- Purpose: guide the sliding end of a cabinet door's stay, and stop the door at 105°.
- Datum: the door's hinge axis; x along the shut door, y to the rear; mm.
- The stay is 330 between its pins. One pin is on the door, 200 from the hinge.
- The other pin slides along y 16. Its centre is at x 529.6 with the door shut and x 203.5 at 105°.
- That pin has a 6 mm shoulder, 8 long, which also passes a 1.6 mm washer, 12 across, on top of the track. The pin's head, under the track, is 10 across.
- Behind is the painted steel frame's top rail, front face at y 24, free from x 14 to 660. The shut door's back is at y −8, but its lug for the stay reaches y 6 at the track's height, from x 194 on.
- At the stop, a 100 N push on the door puts 590 N in the stay, at 39° to the track.
- 20 a year.

This is a slot whose one end is a door stop, so the length follows from the pin's travel and the strength from the 590 N.

I cut it from 6 mm S235 plate, 16 mm wide and 355 long, and weld its back edge to the steel rail. The washer runs 2 mm from the rail and the pin's head 3 mm, so a usual fillet along the top would jam the stay. I weld the top only over the last 7 mm at each end, and the underside in short fillets with 2 mm legs. With the washer, 6 mm leaves 0.4 mm of play under the pin's 8 mm shoulder.

The slot is 6.6 mm wide. Its near end touches the pin at exactly 105°. Its far end stays 3 mm clear, so the door closes on its own stops and not here.

At the stop, 590 × cos 39° = 460 N bears on the slot's end, or about 13 MPa on a 6 × 6 mm contact. Behind it are 12 mm of solid steel. The sideways 370 N goes into the front wall, which is 4.7 mm wide and joins that solid end beside the pin.

CAD program (FreeCAD, mm):

```python
"""Stay track. It is welded to the top rail; the left end of its slot stops the door.
Here x counts from the cabinet's middle, 337 from the hinge axis, y from the slot's middle line, 16 behind that axis, and z from the underside."""

import math
import FreeCAD as App
import Part
from FreeCAD import Vector

CLEAR = {3: 3.4, 4: 4.5, 5: 5.5, 6: 6.6}

DEPTH = 1010
THIN = 1.5
FRAME_Y = (34, DEPTH - THIN)
DOOR_X = 347
PIVOT_X = -DOOR_X + 10
PIVOT_Y = 10
DOOR_LUG_T = 6
DOOR_SWING = 105
STAY_REACH = 200
STAY_L = 330
TRACK_W = 16
TRACK_Y = FRAME_Y[0] - TRACK_W / 2


def slot(x0, x1, width, height):
    """A slot with fully round ends, from x0 to x1 overall, extruded up from z = 0."""
    r = width / 2
    a, b = x0 + r, x1 - r
    outline = Part.Wire([
        Part.LineSegment(Vector(a, -r, 0), Vector(b, -r, 0)).toShape(),
        Part.Arc(Vector(b, -r, 0), Vector(x1, 0, 0), Vector(b, r, 0)).toShape(),
        Part.LineSegment(Vector(b, r, 0), Vector(a, r, 0)).toShape(),
        Part.Arc(Vector(a, r, 0), Vector(x0, 0, 0), Vector(a, -r, 0)).toShape(),
    ])
    return Part.Face(outline).extrude(Vector(0, 0, height))


def stay_end(swing):
    """Where the stay's pin stands in its track when the door is open this far."""
    x = STAY_REACH * math.cos(math.radians(-swing))
    y = STAY_REACH * math.sin(math.radians(-swing))
    return PIVOT_X + x + math.sqrt(STAY_L ** 2 - (TRACK_Y - PIVOT_Y - y) ** 2)


left, right = stay_end(DOOR_SWING) - 3, stay_end(0) + 6
track = Part.makeBox(right + 8 - (left - 12), TRACK_W, DOOR_LUG_T, Vector(left - 12, -TRACK_W / 2, 0))
track = track.cut(slot(left, right, CLEAR[6], DOOR_LUG_T))

result = track
Part.show(result)
```
